A sink's knee panel hangs on two of these, one at each side, and swings by a few degrees at every wash. Each is held by an M5 socket screw, head 8.5 mm, driven into a nut in a sheet-steel post. Measured inward from the post's face, the panel's stainless lug lies from 2.0 to 3.5 mm when the panel is centred, and has an 8.3 mm hole. The panel must turn freely with the screw fully tight, and must not rub on the posts, which its edges clear by 1 mm at the closest. A knee can put 250 N on one pivot. It gets wet daily and nobody will oil it. 6,000 a year.

Tight screw, free panel: the part has to be a spacer that the screw clamps against the post, with the lug running on its outside. It is turned from CW617N brass, which runs dry on stainless without seizing and doesn't rust.

The journal is 8 mm in the 8.3 mm hole. At 250 N the 1.5 mm lug presses on it with 250 / (8 × 1.5) = 21 MPa, little for brass.

The journal is 4 mm long, so the clamped length is always longer than the lug is thick. A 13 mm flange, 2 mm thick, then stops the lug after 4.0 - 3.5 = 0.5 mm of side play, and the panel's edges keep 1 - 0.5 = 0.5 mm from the posts. A 4.4 mm journal would allow 0.9 mm of play and leave the edges only 0.1 mm. Folds easily stray by 0.2 mm or more, so some panels would rub. The folds' tolerance still has to be checked on a first panel. The flange also gives the screw head a full seat.

The bore is 5.2 mm for the M5 screw. Journal and bore are cut in one chucking, the flange's face in a second.

CAD program (OpenSCAD, mm):

```openscad
// Pivot bush. Screwed tight against the post; its flange keeps the panel in the middle.

$fn = 96;

// flanged bushes
PIVOT_D = 8;
PIVOT_L = 4;
BUSH_D = 13;
BUSH_L = 6;
BUSH_BORE = 5.2;
CHAMFER = 0.2;

// half section: x is the radius, y the height
rotate_extrude()
    polygon([
        [BUSH_BORE / 2, 0],
        [PIVOT_D / 2 - CHAMFER, 0],
        [PIVOT_D / 2, CHAMFER],
        [PIVOT_D / 2, PIVOT_L],
        [BUSH_D / 2, PIVOT_L],
        [BUSH_D / 2, BUSH_L - CHAMFER],
        [BUSH_D / 2 - CHAMFER, BUSH_L],
        [BUSH_BORE / 2, BUSH_L]
    ]);
```
